Needed: the front closure of a robot's wrist head, 600 a year. It covers a reducer and seals round the turning tool flange.

All distances run forward from the head's front face:
- Head: 88 mm across, with eight M3 threads on a 78 mm circle
- Reducer: M3 screw heads within a 70 mm circle stand out 2 mm; its 56 mm body stands out 11 mm
- Tool flange: 50 mm across, from 12 to 27 mm; the torch plate bolts to its front
- Shaft seal: 50 × 62 × 5 mm
- Zero gauge: M8 cartridge with a 3 mm pin reaching 16 mm below its seat; the tip must stop 0.5 mm from the flange's rim, 13.5 mm ahead of the face
- Spatter and dust outside; grease-tight inside
- No load beyond the seal's fit and knocks

The seal needs a round seat in line with the flange, so this is a turned ring of 6061-T6, with the holes milled afterwards.

It is 21 mm long, which leaves 6 mm of the tool flange standing clear for the torch plate. The bore has three steps. The first, 70 mm wide and 3 mm deep, clears the reducer's screw heads by 1 mm. The second, 57 mm, passes its body. The last 5 mm is the 62 mm seat for the seal.

Outside, 86 mm tapers to 84 mm at the front. The eight screw heads sit in pockets 10 mm above the joint, so M3 × 16 screws reach 6 mm into the head.

The gauge's seat lies at a radius of 25 + 0.5 + 16 = 41.5 mm. Its thread is only 7 mm deep, and a 3.5 mm hole goes on for the pin. That hole passes 0.75 mm behind the seal's seat.

This seat sets the outside taper. A taper to 81 mm would drop below it 2 mm ahead of the gauge's axis, and lie 0.9 mm under the front edge of the cartridge's 13 mm shoulder. The cartridge would then bear on one side, and dust and grease could pass its thread. At 84 mm the outside still lies 0.5 mm above the seat where the front chamfer begins, which gives the shoulder a whole flat. With no taper at all, a lip 1.5 mm high and only 0.5 mm thick would stand ahead of the seat, where a knock could bend it.

The part in FreeCAD (millimetres):

```python
"""Head cap."""

import math
import FreeCAD as App
import Part
from FreeCAD import Vector

LEAD_IN = 0.5
PITCH = {3: 0.5, 4: 0.7, 5: 0.8, 6: 1, 8: 1.25, 10: 1.5, 12: 1.75, 16: 1.5, 20: 1.5, 25: 1.5}  # M16 to M25: fine threads, as EN 60423
CLEAR = {3: 3.4, 4: 4.5, 5: 5.5, 6: 6.6, 8: 9, 10: 11, 12: 14}
GAUGE_STUD, GAUGE_PIN, GAUGE_GAP = 6, 16, 0.5
GAUGE_REACH = GAUGE_PIN + GAUGE_GAP
HAND_GEAR_D, HAND_GEAR_FLANGE_D = 56, 70
A6_GAUGE_X = 101.5
HEAD_END = 88
CAP_END = 109
CAP_D = 86
CAP_PCD = 78
FLANGE_D = 50


def polar(r, angle):
    return r * math.cos(math.radians(angle)), r * math.sin(math.radians(angle))


def circle(pcd, count):
    """Points on a pitch circle; they straddle the x axis."""
    return [polar(pcd / 2, 180 / count + 360 * k / count) for k in range(count)]


def turned(profile):
    """A solid of revolution through corners (diameter, z)."""
    points = [Vector(d / 2, 0, z) for d, z in profile]
    face = Part.Face(Part.makePolygon(points + points[:1]))
    return face.revolve(Vector(0, 0, 0), Vector(0, 0, 1), 360)


def point_of(d):
    return d / 2 * math.tan(math.radians(20))


def chamfered(steps, size=LEAD_IN):
    """A stepped profile with a lead-in at both ends; a negative size for a bore."""
    (d0, z0), (d1, z1) = steps[0], steps[-1]
    return [(d0 - 2 * size, z0), (d0, z0 + abs(size)), *steps[1:-1], (d1, z1 - abs(size)), (d1 - 2 * size, z1)]


def stepped(start, *steps):
    """Corners from a start z and steps (diameter, end z)."""
    return [p for z0, (d, z1) in zip([start, *(z for _, z in steps)], steps) for p in ((d, z0), (d, z1))]


CAP_LENGTH, CAP_GRIP, SHAFT_SEAL = CAP_END - HEAD_END, 10, (FLANGE_D, 62, 5)  # seal to DIN 3760
outside = chamfered([(CAP_D, 0), (CAP_D, 8), (CAP_D - 2, CAP_LENGTH)])  # the taper stays above the gauge's seat
inside = chamfered(stepped(0, (HAND_GEAR_FLANGE_D, 3), (HAND_GEAR_D + 1, CAP_LENGTH - SHAFT_SEAL[2]), (SHAFT_SEAL[1], CAP_LENGTH)), -LEAD_IN)
blank = turned(outside + inside[::-1])

cuts = []

# screw seats and screw holes
for x, y in circle(CAP_PCD, 8):
    cuts.append(Part.makeCylinder(9 / 2, CAP_LENGTH - CAP_GRIP, Vector(x, y, CAP_GRIP)))
    cuts.append(Part.makeCylinder(CLEAR[3] / 2, CAP_GRIP + 0.5, Vector(x, y, -0.5)))

# gauge seat
gauge = Vector(FLANGE_D / 2 + GAUGE_REACH, 0, A6_GAUGE_X - HEAD_END)
cuts.append(Part.makeCylinder(14 / 2, 3, gauge, Vector(1, 0, 0)))

# A6 gauge: tapped hole
tap_d, tap_depth = 8, GAUGE_STUD + 1
core, deep = tap_d - PITCH[tap_d], tap_depth + 2 * PITCH[tap_d]
tap = turned([(0, -deep - point_of(core)), (core, -deep), (core, -tap_depth), (tap_d, -tap_depth), (tap_d, 0), (0, 0)])
tap.Placement = App.Placement(gauge, App.Rotation(Vector(0, 1, 0), 90))
cuts.append(tap)

# hole for the gauge pin
cuts.append(Part.makeCylinder(3.5 / 2, GAUGE_PIN - 2, gauge, Vector(-1, 0, 0)))

result = blank.cut(cuts)
Part.show(result)
```
